Design the lower jaw of a 3,200 mm hand sheet brake. Datum: bend edge y = 0, sheet underside z = 0, y rearward.

A 0.5 mm steel skin covers the deck back to y = 71 and hooks under both edges at 45 degrees. Eight frame noses carry the jaw, 410 mm apart: front y = 42, z = -42 to -85, with M6 threads at y = 53 (top) and z = -72 (front).

The folding leaf has 12 mm knuckles at 25 mm pitch on a 3 mm pin. The pin climbs from (0, -10.7) through 60 degrees about (4, -3.8), and the leaf's weight must bring it back. Nothing may stand over 8 mm ahead of the edge. The hanging leaf rests at y = 20; its latches reach up to z = -54, behind y = 23.5. Stand hooks leave 3 mm above z = -88.

The sheet's tail presses with 5.9 kN at y = 25, the leaf on its pin with 4.5 kN. Outdoor use; 2,000 a year.

The section is the same over 3.2 m, so it is extruded in 6061. The die makes the curved pin slots, and milling 13 mm notches at 25 mm pitch leaves knuckles 12 mm wide. The leaf's knuckles then have 0.5 mm on each side.

The slots have 8 mm radius and slope 30 degrees at home, so the leaf's weight returns the pin at any friction below tan 30° = 0.58. They are 3.7 mm wide for the 3 mm pin, so a slot extruded 0.4 mm small still passes it. The knuckles stand 7.5 mm ahead of the edge.

Two closed hollows carry the load between frames. Behind them, a channel 43.4 mm high slips over the 43 mm noses. The deck overhangs its upper flange by 34 mm in height, which lets the top bolts in from behind.

A 3 mm lip reaches down to z = -58. The leaf rests on its front, and the latches overlap its rear by 4 mm. The lower flange is 2.6 mm thick and slides under the stand's hooks.

CAD program (build123d, mm):

```python
"""Bed. The lower jaw; its front lip is notched into the fixed knuckles of the hinge. The top bolts' holes are drilled from below, through both flanges."""

from math import cos, radians, sin, tan
from build123d import *

LENGTH = 3200
M5 = 5
M6 = 6
M8 = 8
M10 = 10
M16 = 16
CLEARANCE = {M5: 5.5, M6: 6.6, M8: 9, M10: 10.5, M16: 16.5}
FRAME_COUNT, FRAME_PITCH = 8, 410
FRAME_X = [(i - (FRAME_COUNT - 1) / 2) * FRAME_PITCH for i in range(FRAME_COUNT)]
FRAME_BOTTOM = -85
SEAT_FRONT = 42
SEAT_TOP = -42
SEAT_PLAY = 0.4
BED_BOLT_Y = 53
BED_BOLT_Z = -72
BED_BOTTOM, BED_WALL = -88, 4
BED_FLANGE_END, BED_FLANGE_TOP = 62, -38
BED_FRONT = SEAT_FRONT - BED_WALL
BED_SILL = FRAME_BOTTOM - SEAT_PLAY
BED_TIP, BED_SHOULDER = -0.4, 35
BED_LAND, BED_DECK = 72, 3.5  # the sheet's tail bears on the deck, 25 mm and more behind the nose
BED_FRONT_SLOPE, BED_REAR_SLOPE = 45, 78
BED_UPPER_HOLLOW = [(7.5, -4, 1.2), (21.5, -18, 1.5), (35, -18, 1.5), (32, -4, 2)]
BED_LOWER_HOLLOW = [(23, -21, 1.5), (23, -32, 1.5), (BED_FRONT, -49, 1.2), (BED_FRONT, -33, 4), (35.5, -21, 2)]
REST_LIP_THICK, REST_LIP_BOTTOM = 3, -58  # the leaf rests on this lip and its latches catch behind it
REST_LIP_ROOT, BED_HAUNCH = -37, -54
LINER = 0.5
LIP_RADIUS = 0.7
NOSE_RADIUS = 2
KNUCKLE_PITCH, KNUCKLE_PLAY = 25, 0.5
KNUCKLE_COUNT = LENGTH // KNUCKLE_PITCH
KNUCKLE_GAP = KNUCKLE_PITCH / 2 + KNUCKLE_PLAY
KNUCKLE_RADIUS = 3.5
KNUCKLE_SWEEP, BURR_GROOVE, BURR_RADIUS = 90, 5, 0.6  # the groove behind the knuckles takes the wear plate's lip, and burrs
BED_NOTCH_DEPTH, NOTCH_REACH = 15, 20
HINGE_BORE = 3.7
SLOT_CENTRE, SLOT_RADIUS = (4, -3.8), 8
SLOT_START, SLOT_SWEEP = 240, 60
LEAF_DEPTH = 28
LEAF_FRONT = -8  # the leaf's weight hangs just ahead of the pin, and so lays it against the bed
LEAF_REAR = LEAF_FRONT + LEAF_DEPTH
RIGHT = (1, 0, 0)
FRONT = (0, -1, 0)
REAR = (0, 1, 0)


def step(start, angle, along, aside=0):
    """The point that lies so far along a slanted line, and so far to its left."""
    c, s = cos(radians(angle)), sin(radians(angle))
    return start[0] + along * c - aside * s, start[1] + along * s + aside * c


def on_bed_front(y):
    return y, -LINER - (y - BED_TIP) * tan(radians(BED_FRONT_SLOPE))


HINGE_PIN = step(SLOT_CENTRE, SLOT_START, SLOT_RADIUS)


def facing(point, way):
    """A place whose z axis points the given way."""
    return Plane(point, x_dir=REAR if abs(way[0]) == 1 else RIGHT, z_dir=way).location


def outline(*corners):
    """A polygon whose corners with a third number are rounded to that radius."""
    with BuildSketch() as sketch:
        Polygon(*[corner[:2] for corner in corners], align=None)
        for u, v, *radius in corners:
            if radius:
                fillet(sketch.vertices().sort_by_distance((u, v, 0))[0], radius[0])
    return sketch.sketch


def bed_body():
    lip, under = LEAF_REAR + REST_LIP_THICK, -LINER - BED_DECK
    heel = BED_SHOULDER + (under - BED_FLANGE_TOP) / tan(radians(BED_REAR_SLOPE))
    return outline(
        (BED_TIP, -LINER, LIP_RADIUS), (*on_bed_front(LEAF_REAR), 3), (LEAF_REAR, REST_LIP_BOTTOM, 1), (lip, REST_LIP_BOTTOM, 1), (lip, REST_LIP_ROOT, 0.4),
        (BED_FRONT, BED_HAUNCH, 3), (BED_FRONT, BED_BOTTOM, 1), (BED_FLANGE_END, BED_BOTTOM, 0.5), (BED_FLANGE_END, BED_SILL, 0.5),
        (SEAT_FRONT, BED_SILL), (SEAT_FRONT, SEAT_TOP), (BED_FLANGE_END, SEAT_TOP, 0.5), (BED_FLANGE_END, BED_FLANGE_TOP, 0.5), (heel, BED_FLANGE_TOP, 4),
        (BED_SHOULDER, under, 3), (BED_LAND - BED_DECK / tan(radians(BED_FRONT_SLOPE)), under, 1), (BED_LAND, -LINER, LIP_RADIUS))


def bed_section():
    knuckle, slot = (CenterArc(SLOT_CENTRE, SLOT_RADIUS, SLOT_START - SLOT_SWEEP, sweep) for sweep in (KNUCKLE_SWEEP, SLOT_SWEEP))
    keel = step(SLOT_CENTRE, -90, SLOT_RADIUS + KNUCKLE_RADIUS)
    with BuildSketch() as section:
        add(bed_body())
        SlotArc(knuckle, 2 * KNUCKLE_RADIUS)
        add(outline((-KNUCKLE_RADIUS, -BURR_GROOVE), HINGE_PIN, keel, (BED_NOTCH_DEPTH, keel[1]), (BED_NOTCH_DEPTH, -BURR_GROOVE)))
        root = section.vertices().sort_by_distance((BED_NOTCH_DEPTH, keel[1], 0))[0]
        fillet([root, *section.edges().sort_by_distance((NOSE_RADIUS, -BURR_GROOVE, 0))[0].vertices()], BURR_RADIUS)
        SlotArc(slot, HINGE_BORE, mode=Mode.SUBTRACT)
        add([outline(*BED_UPPER_HOLLOW), outline(*BED_LOWER_HOLLOW)], mode=Mode.SUBTRACT)
    return section.sketch


BED_NOTCH = [on_bed_front(BED_NOTCH_DEPTH), on_bed_front(-KNUCKLE_RADIUS), (-NOTCH_REACH, 0), (-NOTCH_REACH, -NOTCH_REACH)]

with BuildPart() as bed:
    extrude(Plane.YZ * bed_section(), LENGTH / 2, both=True)
    notch = extrude(Plane.YZ * outline(*BED_NOTCH), KNUCKLE_GAP / 2, both=True, mode=Mode.PRIVATE)
    with GridLocations(KNUCKLE_PITCH, 0, KNUCKLE_COUNT + 1, 1):
        add(notch, mode=Mode.SUBTRACT)
    with Locations(*[(x, BED_BOLT_Y, z) for x in FRAME_X for z in (BED_BOTTOM, BED_FLANGE_TOP)],
                   *[facing((x, BED_FRONT, BED_BOLT_Z), FRONT) for x in FRAME_X]):
        Cylinder(CLEARANCE[M6] / 2, 3 * BED_WALL, mode=Mode.SUBTRACT)

result = bed.part
```
